Below the supply filter of a biosafety cabinet, 0.22 m³/s of clean air has to be spread evenly over the work area, with a share sent forward as a curtain behind the sash. The part spans between walls 1,232 mm apart; measured forward from the cabinet's rear face and up from its base, it is carried by a beam whose underside lies at 799, with M5 nuts at 582, and by an upright rear face at 75, with M5 nuts at 686, each pair 400 mm either side of the middle. An ultraviolet tube reaches up to 623 in front of that face; fitters hold the part overhead while screwing it in, it is wiped with ethanol or rinsed bleach, and 2,000 a year are required.

Even flow comes from many small openings. The main plate has 665 slots of 88 x 3 mm, 6 mm apart both ways, which a turret punches far faster than thousands of fine round holes. Its front wall, 39 mm high, has 100 upright slots of 22 x 6 mm that feed the curtain. Together they open about 0.187 m², so the air leaves at 0.22 / 0.187, about 1.2 m/s.

The plate rises from 700 mm at the rear to 760 at the front, and its whole shape is bent from one sheet. A 24 mm flange at each end meets the beam and the rear face, with 6 mm holes that give the M5 screws some play. The length of 1,228 mm leaves 2 mm at each wall.

I choose 1.2 mm aluminium 5052. It weighs about 1.7 kg, against 5 kg in stainless, which helps when it is held overhead. Its resistance to bleach is to be tested.

The model, in FreeCAD:

```python
"""Air diffuser. Its slotted front wall feeds the curtain of clean air behind the sash."""

import FreeCAD as App
import Part
from FreeCAD import Vector
from math import atan2, degrees, sin, tan

SIDES = 1, -1
T = 1.5
SKIN = 1.2
INNER = 616  # half width: work area
BAFFLE_X = -75
DIFFUSER_FORE, DIFFUSER_AFT, PERFORATION, PERFORATION_GRID = (-568, 760), (BAFFLE_X, 700), (88, 3), (94, 9, 5, 133)
BEAM_Z = 799


def line(a, b):
    return Part.LineSegment(a, b).toShape()


def rounded(points, radii):
    """Edges along the points, with an arc at each corner."""
    edges, start = [], points[0]
    for before, p, after, r in zip(points, points[1:], points[2:], radii):
        u, v = (before - p).normalize(), (after - p).normalize()
        half = u.getAngle(v) / 2
        a, b = p + u * (r / tan(half)), p + v * (r / tan(half))
        middle = p + (u + v).normalize() * (r / sin(half) - r)
        edges += [line(start, a), Part.Arc(a, middle, b).toShape()]
        start = b
    return edges + [line(start, points[-1])]


def bent(y, length, t, *points):
    """Bent sheet that lies to the left of the points (x, z), from y on. The bends' inside radius is t."""
    near = [Vector(px, y, pz) for px, pz in points]
    lefts = [Vector(a.z - b.z, 0, b.x - a.x).normalize() for a, b in zip(near, near[1:])]
    far = [p + (a + b) * (t / (1 + a.dot(b))) for p, a, b in zip(near, lefts[:1] + lefts, lefts + lefts[-1:])]
    bends = [a.cross(b).y < 0 for a, b in zip(lefts, lefts[1:])]
    near_radii = [2 * t if outside else t for outside in bends]
    far_radii = [t if outside else 2 * t for outside in bends]
    outline = rounded(near, near_radii) + [line(near[-1], far[-1])]
    outline += rounded(far[::-1], far_radii[::-1]) + [line(far[0], near[0])]
    return Part.Face(Part.Wire(outline)).extrude(Vector(0, length, 0))


def slot(length, width, depth):
    """A slot cutter along x, centred on the origin."""
    r, z = width / 2, -depth / 2
    c = length / 2 - r
    outline = Part.Wire([
        line(Vector(-c, -r, z), Vector(c, -r, z)),
        Part.Arc(Vector(c, -r, z), Vector(c + r, 0, z), Vector(c, r, z)).toShape(),
        line(Vector(c, r, z), Vector(-c, r, z)),
        Part.Arc(Vector(-c, r, z), Vector(-c - r, 0, z), Vector(-c, -r, z)).toShape(),
    ])
    return Part.Face(outline).extrude(Vector(0, 0, depth))


fore = DIFFUSER_FORE[0]
diffuser = bent(2 - INNER, 2 * INNER - 4, SKIN, (BAFFLE_X, 676), DIFFUSER_AFT, DIFFUSER_FORE, (fore, BEAM_Z), (fore - 24, BEAM_Z))

# screw holes, front and rear
reach = 6
cutters = [Part.makeCylinder(3, 2 * reach, Vector(fore - 14, k * 400, BEAM_Z - reach)) for k in SIDES]
cutters += [Part.makeCylinder(3, 2 * reach, Vector(BAFFLE_X - reach, k * 400, 686), Vector(1, 0, 0)) for k in SIDES]

# upright slots in the front wall
upright = slot(22, 6, 4 * T).rotated(Vector(0, 0, 0), Vector(0, 1, 0), -90)
front_z = (DIFFUSER_FORE[1] + BEAM_Z) / 2
cutters += [upright.translated(Vector(fore, (k - 49.5) * 12, front_z)) for k in range(100)]

# perforation of the sloping wall
a = Vector(DIFFUSER_FORE[0], 0, DIFFUSER_FORE[1])
b = Vector(DIFFUSER_AFT[0], 0, DIFFUSER_AFT[1])
middle, along = (a + b) * 0.5, (b - a).normalize()
perforation = slot(*PERFORATION, 4 * T).rotated(Vector(0, 0, 0), Vector(0, 1, 0), degrees(atan2(-along.z, along.x)))
pitch_x, pitch_y, count_x, count_y = PERFORATION_GRID
for i in range(count_x):
    for j in range(count_y):
        across = Vector(0, (j - (count_y - 1) / 2) * pitch_y, 0)
        cutters.append(perforation.translated(middle + along * ((i - (count_x - 1) / 2) * pitch_x) + across))

result = diffuser.cut(Part.makeCompound(cutters))
Part.show(result)
```
